Spring and cover for the snap mechanism of a ring binder. Datum: the middle of the spine's lining.

- **Inside it:** two plates side by side, each 12.8 mm wide, 1.2 mm thick and 260 mm long, with long edges rounded to 0.6 mm. They rock on their outer edges, and their inner edges butt.
- **Travel:** from 7° below flat (shut) to 10° above (open), where they need a stop. They must clear the lining by 0.5 mm.
- **Squeeze:** about 450 N edgewise when shut, from a spread of 0.4 mm.
- **Rings:** 2.8 mm wires rise from the plates at ±40 and ±120 mm along the spine. At roof height they stand 8.8 mm from the centre line when shut, and move outward. They need holding lengthwise.
- **Fixing points:** two 4 mm rivets on the centre line, at ±141 mm.
- **Height:** 8 mm at most, under the pages.
- **Life:** repeated snapping in damp rooms.
- **Quantity:** 50,000 a year.

The part has to spring back after every snap, so it is 0.4 mm C45 strip, formed soft, then hardened to 44 HRC and nickel-plated.

- **Rims.** They turn under at 0.8 mm inside radius, so the 0.6 mm plate edges can rock. Free, they stand 25.03 mm apart; the shut plates measure 25.43 mm, which gives the 0.4 mm spread.
- **Stress.** Flat plates spread it 0.57 mm, so the force reaches 640 N. Acting 4.25 mm below the crown on 7.0 mm³, it gives 390 MPa, too much for soft mild strip.
- **Height.** The rocking axis is 2.55 mm up. The shut joint reaches 2.01 mm below it and clears the lining by 0.54 mm. The crown is 7 mm high.
- **Notches.** At 3.4 mm wide they hold each wire lengthwise with 0.3 mm clearance a side.
- **Dimples.** Four, 1.5 mm deep, stop the opening plates at the rings.
- **Ends.** The arch ramps down at 45° to flat feet, 22.5 mm wide, with 4.2 mm rivet holes.

The part in CadQuery (millimetres):

```python
"""Housing. Crown and feet, then the two rims."""

from math import asin, cos, degrees, radians, sin, tan
import cadquery as cq

RING_PITCH = 80
RING_COUNT = 4
HOUSING_L = 290
HOUSING_H = 7
RAMP_Y, RAMP_ANGLE, RAMP_R = 137, 45, 2
DIMPLE_R, DIMPLE_BLEND = 2.4, 1.2
DIMPLE_DEPTH = 1.5  # stops the plates right at the ring that is pulled
HOUSING_T = 0.4
PRELOAD = 0.2  # the shut plates spread each rim by this
RIM_L = 262
RIM_R = 0.8  # inside; the plate's outer edge rocks in it
RIM_Z = 2.55
RIM_WRAP, RIM_LIP = 115, 2.15  # the lips let the plates spring in, and prop the housing on the spine against a side pull
NOTCH_W, NOTCH_DEPTH = 3.4, 6.2  # holds the rings lengthwise
FOOT_W, NECK_R = 22.5, 1  # wide, so that the ramps close the ends of the arch
SHUT_ANGLE = 7  # below dead centre, where the ring tips meet
PLATE_W = 12.8
PLATE_T = 1.2  # stiff enough for an end ring to take the other three along
RIVET_PITCH = 282
RIVET_HOLE_D = 4.2


def polar(length, angle, start=(0, 0)):
    return (start[0] + length * cos(radians(angle)), start[1] + length * sin(radians(angle)))


RING_YS = [RING_PITCH * (k - (RING_COUNT - 1) / 2) for k in range(RING_COUNT)]
RIVETS = [(0, -RIVET_PITCH / 2), (0, RIVET_PITCH / 2)]
EDGE_R = PLATE_T / 2
PIVOT_X = EDGE_R + (PLATE_W - PLATE_T) * cos(radians(SHUT_ANGLE))
RIM_X = PIVOT_X + EDGE_R - PRELOAD - RIM_R
HOUSING_W = 2 * (RIM_X + RIM_R + HOUSING_T)
CROWN = HOUSING_H - HOUSING_T
RISE = CROWN - RIM_Z - RIM_R
ARCH_R = (RIM_X**2 + RISE**2) / (2 * RISE) + RIM_R
ARCH_ANGLE = degrees(asin(RIM_X / (ARCH_R - RIM_R)))


def vault(grow, margin=10):
    """The room under the housing, grown by a thickness: a dimpled arch that ramps down to a flat foot at each end."""
    heel = (RAMP_Y + grow * tan(radians(RAMP_ANGLE / 2)), grow)
    brow, end = polar(2 * HOUSING_H, 180 - RAMP_ANGLE, heel), HOUSING_L / 2 + margin
    half = [brow, heel, (end, grow), (end, -margin)]
    arch = (
        cq.Workplane("XZ", origin=(0, HOUSING_L, CROWN - ARCH_R))
        .circle(ARCH_R + grow)
        .extrude(2 * HOUSING_L)
    )
    dimples = (
        cq.Workplane("XZ", origin=(0, 0, HOUSING_H - DIMPLE_DEPTH + DIMPLE_R))
        .pushPoints([(0, 0, y) for y in RING_YS])
        .sphere(DIMPLE_R + HOUSING_T - grow)
    )
    return (
        cq.Workplane("YZ", origin=(-HOUSING_W / 2, 0, 0))
        .polyline(half + [(-y, z) for y, z in reversed(half)])
        .close()
        .extrude(HOUSING_W)
        .edges("|X")
        .filter(lambda e: abs(e.Center().z - grow) < 0.01 and abs(e.Center().y) < HOUSING_L / 2)
        .fillet(RAMP_R + HOUSING_T - grow)
        .intersect(arch)
        .edges("%ELLIPSE")
        .fillet(RAMP_R + grow)
        .cut(dimples)
        .edges()
        .filter(lambda e: abs(e.Center().x) < 1 and abs(e.Center().y) < RING_YS[-1] + DIMPLE_R)
        .fillet(DIMPLE_BLEND + grow)
    )


# the arch ends where the bend of the rim begins
rim_centre = (RIM_X, RIM_Z)
joint, bend_end = 90 - ARCH_ANGLE, 90 - RIM_WRAP
bend_mid = (joint + bend_end) / 2
corner = polar(HOUSING_H, joint, rim_centre)
side = (
    cq.Workplane("XZ", origin=(0, HOUSING_L, 0))
    .polyline([rim_centre, corner, (corner[0], -HOUSING_H), (RIM_X, -HOUSING_H)])
    .close()
    .extrude(2 * HOUSING_L)
)

# one rim: the bend and its lip
under, over = polar(RIM_R, bend_end, rim_centre), polar(RIM_R + HOUSING_T, bend_end, rim_centre)
rim = (
    cq.Workplane("XZ", origin=(0, RIM_L / 2 + NECK_R, 0))
    .moveTo(*polar(RIM_R, joint, rim_centre))
    .threePointArc(polar(RIM_R, bend_mid, rim_centre), under)
    .lineTo(*polar(RIM_LIP, -RIM_WRAP, under))
    .lineTo(*polar(RIM_LIP, -RIM_WRAP, over))
    .lineTo(*over)
    .threePointArc(
        polar(RIM_R + HOUSING_T, bend_mid, rim_centre),
        polar(RIM_R + HOUSING_T, joint, rim_centre),
    )
    .close()
    .extrude(RIM_L + 2 * NECK_R)
)

# the outline from above, with the notches and the rivet holes
floor = cq.Workplane("XY", origin=(0, 0, -HOUSING_H))
plan_h = 3 * HOUSING_H
plan = (
    floor.rect(2 * HOUSING_W, RIM_L)
    .extrude(plan_h)
    .union(floor.slot2D(HOUSING_L, FOOT_W, 90).extrude(plan_h))
    .edges("|Z")
    .filter(lambda e: abs(e.Center().x) < HOUSING_W / 2 and abs(e.Center().y) < RIM_L / 2 + NECK_R)
    .fillet(NECK_R)
    .cut(
        floor.rarray(HOUSING_W, RING_PITCH, 2, RING_COUNT)
        .slot2D(2 * NOTCH_DEPTH, NOTCH_W)
        .extrude(plan_h)
    )
    .cut(floor.pushPoints(RIVETS).circle(RIVET_HOLE_D / 2).extrude(plan_h))
)

housing = (
    vault(HOUSING_T)
    .cut(vault(0))
    .cut(side)
    .cut(side.mirror("YZ"))
    .union(rim)
    .union(rim.mirror("YZ"))
    .intersect(plan)
)

result = housing
```
